The rear of a laboratory machine's moving column has an opening 138 mm wide, through which the electrical chassis is taken out, and it needs a removable cover that lets warm air escape; 3,000 a year. From the column's midline and top edge, the flat rims beside the opening reach out to 79 mm, with 2.3 mm holes for 2.9 mm tapping screws at ±72.5 mm, 20 and 290 mm down. The column rises and falls by 155 mm while the chassis stands still: at the lowest position the chassis's top edge is 41 mm below the column's, its screw heads come within 2.6 mm of the rims' plane, and the mains inlet, which must stay free, begins 333 mm down; the cover is lifted by hand with the column, bears only handling and is wiped with ethanol.

A flat sheet is enough, since the chassis's screw heads stay 2.6 mm inside the rims' plane. I use 1.5 mm 5052, laser-cut and painted. It weighs 154 x 323 x 1.5 x 2.7 / 1,000,000 = 0.2 kg, a third of what steel would add to the lifted column.

The sheet is 154 mm wide, so it laps 8 mm over each rim and stays 2 mm inside the column's edges. It ends 323 mm below the top. With the column right down, that is still 10 mm above the mains inlet.

Nine slots of 4 x 30 mm lie 15 to 45 mm below the top edge. Warm air gathers there, and even at the lowest position nearly their whole length is above the chassis's top, so the chassis doesn't block them. A finger can't enter a 4 mm slot.

Four tapping screws hold the cover, so it comes off when the chassis must come out.

CAD program (FreeCAD, mm):

```python
"""Rear cover; x runs from the column's midline, and y runs up, with the column's top edge at y = 515."""

import FreeCAD as App
import Part
from FreeCAD import Vector


def grid(xs, ys):
    return [(x, y) for x in xs for y in ys]


COLUMN_X = 79
COLUMN_TOP = 515
REAR_SCREWS = grid((-72.5, 72.5), (225, 495))
REAR_FOOT = 192


def prism(x0, x1, y0, y1, radius, z0, z1):
    """A box with its upright edges rounded."""
    box = Part.makeBox(x1 - x0, y1 - y0, z1 - z0, Vector(x0, y0, z0))
    upright = [e for e in box.Edges if e.BoundBox.ZLength > (z1 - z0) / 2]
    return box.makeFillet(radius, upright)


def oblong(w, h, radius, z0, z1, at=(0, 0)):
    return prism(at[0] - w / 2, at[0] + w / 2, at[1] - h / 2, at[1] + h / 2, radius, z0, z1)


cover = prism(2 - COLUMN_X, COLUMN_X - 2, REAR_FOOT, COLUMN_TOP, 2, 0, 1.5)
cuts = [Part.makeCylinder(3.4 / 2, 1.5, Vector(x, y, 0)) for x, y in REAR_SCREWS]
for x in range(-48, 49, 12):  # vents
    cuts.append(oblong(4, 30, 1.5, 0, 1.5, at=(x, 485)))

result = cover.cut(cuts)
Part.show(result)
```
